Design the removable sleeve that adapts a rail's locating pin to 9.5 mm square rack holes. The pin stands on a flat wall, the datum. It has a root 6.8 mm in diameter and 4.1 mm long, then an M5 thread from 5.3 to 8.5 mm. The post's flange is up to 3 mm thick and may lie as far as 3.7 mm from the wall. The sleeve must find the hole when the rail is pushed in by hand, then carry up to 190 N across. It comes off by finger for racks with round holes. An enclosure's ear seats at 8.5 mm, and a latch claw passes 7.4 mm from the pin's axis. Supply is 160,000 a year, for indoor racks.

It is made like a nut: cupped and pierced on a header from C10C, tapped M5 and zinc plated.

The outside is 9.1 mm, so it has 0.2 mm a side in the square hole and passes the claw with 2.9 mm to spare. It stays straight for 6.9 mm, well past any place the flange can take. A cone at 35 degrees to the axis then narrows it to 6.8 mm at the tip, so the rail may be more than 1 mm off centre and still enter.

The bore is 6.9 mm and 5.3 mm deep. It fits closely over the root, so the load goes through the root and not through the thread. The last 3.2 mm carry the thread, four turns, enough for a finger-tight fit. The end is flush with the pin's tip at 8.5 mm.

The part in CadQuery (millimetres):

```python
"""Pin cap."""

from math import radians, tan
import cadquery as cq

CAP_D, PIN_L, LEAD_IN = 9.1, 8.5, 35  # their ends stand before the latch and seat the enclosure's ear
ROOT_D = 6.8
CAP_BORE = 6.9
CAP_DEEP = 5.3
SCREW = 5
CAP_SHELL = [(CAP_BORE / 2, CAP_DEEP), (CAP_BORE / 2, 0), (CAP_D / 2, 0),
             (CAP_D / 2, PIN_L - (CAP_D - ROOT_D) / 2 / tan(radians(LEAD_IN))), (ROOT_D / 2, PIN_L)]
points = [(SCREW / 2, CAP_DEEP), *CAP_SHELL, (SCREW / 2, PIN_L)]

result = cq.Workplane("XZ").polyline(points).close().revolve(360, (0, 0, 0), (0, 1, 0))
```
